- Takes the drive from a gearmotor to the parallel rear axle of a small robot, at equal speed.
- Datum: the motor's mounting face, z along its shaft.
- Shaft: 8 mm, ending at z 25, with a flat 0.5 deep over its last 20 mm.
- Mating gear: module 1, 48 teeth, 20°, C45 unhardened, axis 48 mm away, teeth from z 17 to 25.
- Four screw heads on a 35 mm circle stand up to z 6.7. Guard walls run 27.5 mm either side of the shaft, and a bearing block stands at z 35.
- Peak torque 2.7 N m at 22 rpm, both directions. Lash adds to the robot's stopping distance.
- Indoors, greased by hand. One a year.

Equal speed at 48 mm centres means 48 teeth of module 1 here too. The peak force is 2.7 / 0.024 = 112 N. Over 8 mm of face, bending is 112 / (8 x 1 x 0.40) = 35 MPa and contact pressure about 360 MPa. At 22 rpm plain C45 stands that without hardening, so the teeth can stay as hobbed.

The blank is turned and reamed to 8.02, then hobbed. Each tooth is cut 0.04 thin: enough to run freely, little enough to keep the lash down.

A hub 20 mm across and 10 long points back toward the motor. It ends at z 7, just above the screw heads and well inside their circle. Its wall gives an M4 set screw 5.5 mm of thread, and the screw bears on the shaft's flat. The teeth end flush with the shaft.

The model, in FreeCAD:

```python
"""Motor gear. Origin on the shaft's axis, in the hub-side face of the teeth, 17 mm out from the motor's mounting face; the hub points to -z."""

from math import acos, cos, pi, radians, sin, tan

import FreeCAD as App
import Part
from FreeCAD import Vector

SLIP = 0.02
LEAD_IN = 0.5
AXLE_D = 8
MODULE = 1
SPUR_TEETH = 48
BACKLASH = 0.04
GEAR_W = 8
GEAR_HUB_L = 10
MOTOR_HUB_D = 20
GEAR_SCREW_Z = -GEAR_HUB_L / 2


def half_section(*points):
    """The half section (radius, z) of a turned piece."""
    corners = [Vector(r, 0, z) for r, z in points]
    return Part.Face(Part.makePolygon(corners + corners[:1]))


def toothed(teeth, pitch_d, module=MODULE, backlash=BACKLASH):
    """An involute wheel, 20 degrees, with a tooth on +x."""
    base = pitch_d / 2 * cos(radians(20))

    def involute(r):
        a = acos(min(base / r, 1))
        return tan(a) - a

    def half(r):
        return pi / 2 / teeth - backlash / pitch_d + involute(pitch_d / 2) - involute(r)

    root, pitch, tip = pitch_d / 2 - 1.25 * module, pitch_d / 2, pitch_d / 2 + module
    edges = []
    for k in range(teeth):
        def at(r, a):
            return Vector(r * cos(a + 2 * pi * k / teeth), r * sin(a + 2 * pi * k / teeth), 0)

        for points in (
            [at(r, -half(r)) for r in (root, pitch, tip)],
            [at(tip, -half(tip)), at(tip, 0), at(tip, half(tip))],
            [at(r, half(r)) for r in (tip, pitch, root)],
            [at(root, half(root)), at(root, pi / teeth), at(root, 2 * pi / teeth - half(root))],
        ):
            edges.append(Part.Arc(*points).toShape())
    return Part.Face(Part.Wire(edges))


def cross_hole(d, z, reach):
    """A radial hole from the axis outward."""
    return Part.makeCylinder(d / 2, reach, Vector(0, 0, z), Vector(1, 0, 0))


def spur_blank(shaft, hub, tip):
    bore = (shaft + SLIP) / 2
    return half_section(
        (bore, -GEAR_HUB_L + LEAD_IN),
        (bore + LEAD_IN, -GEAR_HUB_L),
        (hub / 2 - LEAD_IN, -GEAR_HUB_L),
        (hub / 2, -GEAR_HUB_L + LEAD_IN),
        (hub / 2, 0),
        (tip / 2, 0),
        (tip / 2, GEAR_W),
        (bore + LEAD_IN, GEAR_W),
        (bore, GEAR_W - LEAD_IN),
    )


shaft = AXLE_D
hub = MOTOR_HUB_D

gear = toothed(SPUR_TEETH, MODULE * SPUR_TEETH).extrude(Vector(0, 0, GEAR_W))
gear = gear.cut(Part.makeCylinder(hub / 2, GEAR_W + 2, Vector(0, 0, -1)))
blank = spur_blank(shaft, hub, hub + 2).revolve(Vector(0, 0, 0), Vector(0, 0, 1), 360)
gear = gear.fuse(blank).removeSplitter()
gear = gear.cut(cross_hole(4, GEAR_SCREW_Z, hub))

result = gear
Part.show(result)
```
